A 60 g electronic controller, 48 × 60 × 22 mm, has to ride on top of a level 25 mm aluminium tube in a drone's camera mount, and must neither slip nor turn under vibration and 2 g. Along the tube, measured from the mount's vertical pan axis, the space for its support runs from 87 to 128 mm, while the controller itself, stuck on with foam tape, is centred at 122 mm and must clear a bolt head that stands 16.2 mm above the tube's axis at 146 mm. A battery stands beside the tube from 22.8 mm off the axis, the support must slide along for balancing, and 60 are needed a year.

The load is about 1.2 N at 2 g, so stiffness and an easy shape matter more than strength. I print clamp and deck as one piece in PA12.

A 3 mm thick ring closes round the tube. It is slit 2 mm wide below, where two M3 screws, 16 mm apart, pass through the ears. When they are loosened, the cradle slides.

The deck's top lies 19 mm above the tube's axis, which lifts the controller 2.8 mm over the bolt head. A 16 mm wide block ties deck to ring.

The cradle is 30 mm long, from 95 to 125 mm, and leaves room at both ends. The controller overhangs it to the rear, which its low mass allows.

On the free side the deck reaches 24 mm out, to the controller's edge. On the other it stops at 19.5 mm, 3.3 mm short of the battery.

The part in FreeCAD (millimetres):

```python
"""Gimbal cradle. Clamps on the pan boom, with a deck for the controller."""

import math

import FreeCAD as App
import Part
from FreeCAD import Vector

M3_PRINTED = 3.4
TUBE_D = 25
TUBE_CLAMP_W = 40
DRIVE_SIDE = TUBE_CLAMP_W / 2 + 0.5
CRADLE_FROM, CRADLE_TO, CRADLE_DECK, CRADLE_BOLTS, CRADLE_PINCH = 95, 125, 19, (102, 118), -19.5
CONTROLLER = (48, 60, 22)
X = Vector(1, 0, 0)


def at(x, z):
    return Vector(x, CRADLE_FROM, z)


def line(*points):
    return Part.makePolygon([at(x, z) for x, z in points]).Edges


def arc(start, middle, end):
    return [Part.Arc(at(*start), at(*middle), at(*end)).toShape()]


def drill(shape, d, depth, spots, along):
    """Flat-ended holes from the spots inward."""
    for spot in spots:
        shape = shape.cut(Part.makeCylinder(d / 2, depth, Vector(*spot), along))
    return shape


bore = TUBE_D / 2
outer = bore + 3
web, lug, slot = 8, 5.5, 1  # half widths
web_z = math.sqrt(outer**2 - web**2)
lug_z = -math.sqrt(outer**2 - lug**2)
slot_z = -math.sqrt(bore**2 - slot**2)
bottom = CRADLE_PINCH - 4.5
under = CRADLE_DECK - 3
left, right = -CONTROLLER[0] / 2, DRIVE_SIDE - 1

edges = line((slot, slot_z), (slot, bottom), (lug, bottom), (lug, lug_z))
edges += arc((lug, lug_z), (outer, 0), (web, web_z))
edges += line(
    (web, web_z),
    (web, under),
    (right, under),
    (right, CRADLE_DECK),
    (left, CRADLE_DECK),
    (left, under),
    (-web, under),
    (-web, web_z),
)
edges += arc((-web, web_z), (-outer, 0), (-lug, lug_z))
edges += line((-lug, lug_z), (-lug, bottom), (-slot, bottom), (-slot, slot_z))
edges += arc((-slot, slot_z), (0, bore), (slot, slot_z))

part = Part.Face(Part.Wire(edges)).extrude(Vector(0, CRADLE_TO - CRADLE_FROM, 0))
part = drill(part, M3_PRINTED, 11, [(5.5, bolt, CRADLE_PINCH) for bolt in CRADLE_BOLTS], -X)

result = part
Part.show(result)
```
